Needed: the lower lid of a tiny servo that hobbyists can open for repair, 200,000 a year. Datum: centre of the plan, z up from the seam.

- Closes a case of 16 x 8 mm outside and 14.8 x 6.8 mm inside, with 0.8 mm radius posts round its four screw holes at x ±6.85, y ±2.85.
- The screws are 0.8 x 10 mm with 1.3 x 0.4 mm heads. They enter from below and must reach 1.8 mm into a top cover whose underside is at z 6.8.
- The motor, 6 mm across at x -3.83, ends at z -2.3. Two solder tags at y ±1.2 reach z -2.6, and solder needs 0.2 mm more. Their wires run under the motor toward the board.
- A board, 7.8 x 6.6 mm, centred at x 3.3, has its underside at z 1.0 and must not drop.
- Three 0.6 mm lead cores leave side by side at the +x end, just under the seam.
- Room below the seam: 4.7 mm.
- ABS doesn't fill under 0.9 mm on the maker's machines.

The screws fix the main heights. Ten millimetres of screw with its tip at z 8.6 puts the head's seat at z -1.4, so the heads sink into wells in four corner posts of 1 mm radius.

The tray is 3.3 mm deep with 0.6 mm walls, moulded in PA6 because ABS wouldn't fill them. A floor of 0.6 mm would leave only 0.1 mm under the motor's tags. I sink a 4.4 mm square well 0.15 mm into it there, which gives 0.25 mm and still leaves 0.45 mm of floor.

Six ribs rise along the side walls and locate the lid in the case with 0.05 mm of play. Two end as tongues beside the motor; the other four stop 0.1 mm under the board and keep it in place.

A notch of 1.9 x 0.6 mm lets the lead out, with a little room for glue round the cores. A shallow slot at the other end takes a blade to open the seam.

The part in build123d (millimetres):

```python
"""Bottom cover. Here z = 0 is its underside; the seam, from which the brief measures, is at z = 3.3."""

import math
from collections import namedtuple
from build123d import *

LENGTH, WIDTH, CORNER_R = 16, 8, 0.5
LOWER_SEAM = 3.3
WALL = 0.6
DRAFT = 0.5
INNER_CORNER_R = 0.25
EDGE_R = 0.15
SEAM_BREAK = 0.08
TONGUE_PLAY = 0.05
POCKET_PLAY = 0.1
BEVEL_RUN, BEVEL_RISE = 1.6, 0.9
PRY_W, PRY_H, PRY_DEPTH = 4.6, 0.25, 0.25
TONGUE_W, TONGUE_H = 0.9, 1.0  # the bottom cover's locating tongues
LEAD_IN = 0.15
SCREW_D = 0.8
SCREW_HEAD_D = 1.3
SCREW_INSET = 1.15
SCREW_SEAT = 1.9
MIDDLE_POST_R = 0.8
BOTTOM_POST_R = 1.0
SCREWS = [(sx * (LENGTH / 2 - SCREW_INSET), sy * (WIDTH / 2 - SCREW_INSET)) for sx in (-1, 1) for sy in (-1, 1)]
TONGUE_X = LENGTH / 2 - SCREW_INSET - MIDDLE_POST_R - TONGUE_PLAY - TONGUE_W / 2
Mesh = namedtuple("Mesh", "module pinion wheel shift backlash")
MESH_1 = Mesh(0.15, 9, 42, 0.3, 0.04)
MESH_4 = Mesh(0.3, 7, 19, 0.25, 0.02)
END_PLAY = 0.1


def centres(mesh):
    return mesh.module * (mesh.pinion + mesh.wheel) / 2


OUTPUT_X = 3.9
PIN_X = OUTPUT_X - centres(MESH_4)
MOTOR_X = PIN_X - centres(MESH_1)
TAG_WELL, TAG_WELL_DEPTH, TAG_WELL_SHIFT, TAG_WELL_TAPER = 4.4, 0.15, 1.2, 60  # a square in the floor, set from the motor's axis toward the board
BOARD_Z = 4.3
LEDGE = 0.55
CORE_D = 0.6
ON_BASE = (Align.CENTER, Align.CENTER, Align.MIN)
TAPER = math.tan(math.radians(DRAFT))


def level(z):
    return Plane.XY.offset(z)


def outline(z, inset=0.0):
    """The case's plan at height z, set in from the outside."""
    with BuildSketch(level(z)) as plan:
        RectangleRounded(LENGTH - 2 * inset, WIDTH - 2 * inset, max(CORNER_R - inset, INNER_CORNER_R))
    return plan.sketch


def turned(points, x=0.0):
    """A solid of revolution about the upright axis at x, from (radius, z) points."""
    with BuildPart() as body:
        with BuildSketch(Plane.XZ):
            Polygon(*[(x + r, z) for r, z in points], align=None)
        revolve(axis=Axis((x, 0, 0), (0, 0, 1)))
    return body.part


def corner_plan(z, r, x=0.0):
    """The case's four corners, out to radius r round each screw, seen from an origin at x."""
    with BuildSketch(level(z)) as plan:
        with Locations((-x, 0)), GridLocations(LENGTH, WIDTH, 2, 2):
            RectangleRounded(2 * (SCREW_INSET + r), 2 * (SCREW_INSET + r), r)
    return plan.sketch


def corner_posts(r, root, end):
    """The screws' posts, which taper from z = root to radius r at z = end."""
    with BuildPart() as posts:
        for foot, tip in zip(corner_plan(root, r + abs(end - root) * TAPER).faces(), corner_plan(end, r).faces()):
            loft([foot, tip], ruled=True)
    return posts.part


def screw_holes(d, mouth, end, places=SCREWS):
    hole = bore(d, mouth, end, lead_in=LEAD_IN / 2)
    with BuildPart() as holes:
        with Locations(*places):
            add(hole)
    return holes.part


def bore(d, mouth, end, x=0.0, lead_in=LEAD_IN):
    """A bore from z = mouth to z = end with a lead-in at its mouth."""
    way = math.copysign(lead_in, end - mouth)
    return turned([(0, mouth), (d / 2 + lead_in, mouth), (d / 2, mouth + way), (d / 2, end), (0, end)], x)


def wall_pads(z, inset, places, width=TONGUE_W):
    """The plan of pads that stand against the inside of both side walls at these x."""
    with BuildSketch(level(z)) as plan:
        with Locations(*[(x, side * (WIDTH / 2 - WALL)) for x in places for side in (1, -1)]):
            Rectangle(width, 2 * LEDGE)
        add(outline(0, inset), mode=Mode.INTERSECT)
    return plan.sketch


def bottom_tray(inset):
    """The bottom cover's outer form, or with a wall's inset the room in it."""
    bevel = math.degrees(math.atan2(BEVEL_RISE, BEVEL_RUN))
    with BuildPart() as form:
        extrude(outline(LOWER_SEAM, inset), inset - LOWER_SEAM, taper=DRAFT)
        split(bisect_by=Plane((LENGTH / 2, 0, BEVEL_RISE), z_dir=Vector(0, 0, 1).rotate(Axis.Y, -bevel)).offset(inset), keep=Keep.TOP)
        fillet([e for face in form.faces() if face.normal_at().Z < -0.5 for e in face.edges()], EDGE_R)
    return form.part


def pry_slot():
    """In the lower seam at the motor end."""
    with BuildPart() as slot:
        with Locations((-LENGTH / 2, 0, LOWER_SEAM - PRY_H)):
            Box(2 * PRY_DEPTH, PRY_W, PRY_H, align=ON_BASE)
    return slot.part


def lead_notch():
    """The middle case's rim closes it; a bead of glue in it takes the lead's pull"""
    with BuildPart() as notch:
        with Locations((LENGTH / 2, 0, LOWER_SEAM - CORE_D)):
            Box(3 * WALL, 3 * CORE_D + POCKET_PLAY, CORE_D, align=ON_BASE)
    return notch.part


def tag_well():
    """It keeps the floor clear of the motor's tags, their solder and the wires under the end cap"""
    with BuildPart() as well:
        with BuildSketch(level(WALL)):
            with Locations((MOTOR_X + TAG_WELL_SHIFT, 0)):
                RectangleRounded(TAG_WELL, TAG_WELL, CORNER_R)
        extrude(amount=-TAG_WELL_DEPTH, taper=TAG_WELL_TAPER)
    return well.part


def bottom_cover_bores():
    """The screws' holes, and the wells that their heads sink into"""
    with BuildPart() as wells:
        with Locations(*SCREWS):
            Cylinder((SCREW_HEAD_D + POCKET_PLAY) / 2, SCREW_SEAT, align=ON_BASE)
    return [wells.part, screw_holes(SCREW_D + POCKET_PLAY, SCREW_SEAT, LOWER_SEAM)]


tongues, props = [-TONGUE_X], [PIN_X, TONGUE_X]
with BuildPart() as cover:
    add(bottom_tray(0))
    chamfer(cover.faces().sort_by(Axis.Z)[-1].edges(), SEAM_BREAK)
    # Room, which leaves the screws' posts standing
    with BuildPart(mode=Mode.SUBTRACT):
        add(bottom_tray(WALL))
        add(corner_posts(BOTTOM_POST_R, 0, LOWER_SEAM), mode=Mode.SUBTRACT)
    # Ribs that rise from the floor
    with BuildPart():
        extrude(wall_pads(0, 0, tongues + props), LOWER_SEAM)
        add(bottom_tray(WALL / 2), mode=Mode.INTERSECT)
    # They locate the cover: two end as tongues, four stop just short of the board and keep it from dropping
    for places, height in ((tongues, TONGUE_H), (props, BOARD_Z - END_PLAY - LOWER_SEAM)):
        with BuildPart() as tops:
            extrude(wall_pads(LOWER_SEAM, WALL + TONGUE_PLAY, places), height)
            chamfer(tops.edges().group_by(Axis.Z)[-1], LEAD_IN / 2)
    add(pry_slot(), mode=Mode.SUBTRACT)
    add(lead_notch(), mode=Mode.SUBTRACT)
    add(tag_well(), mode=Mode.SUBTRACT)
    add(bottom_cover_bores(), mode=Mode.SUBTRACT)

result = cover.part
```
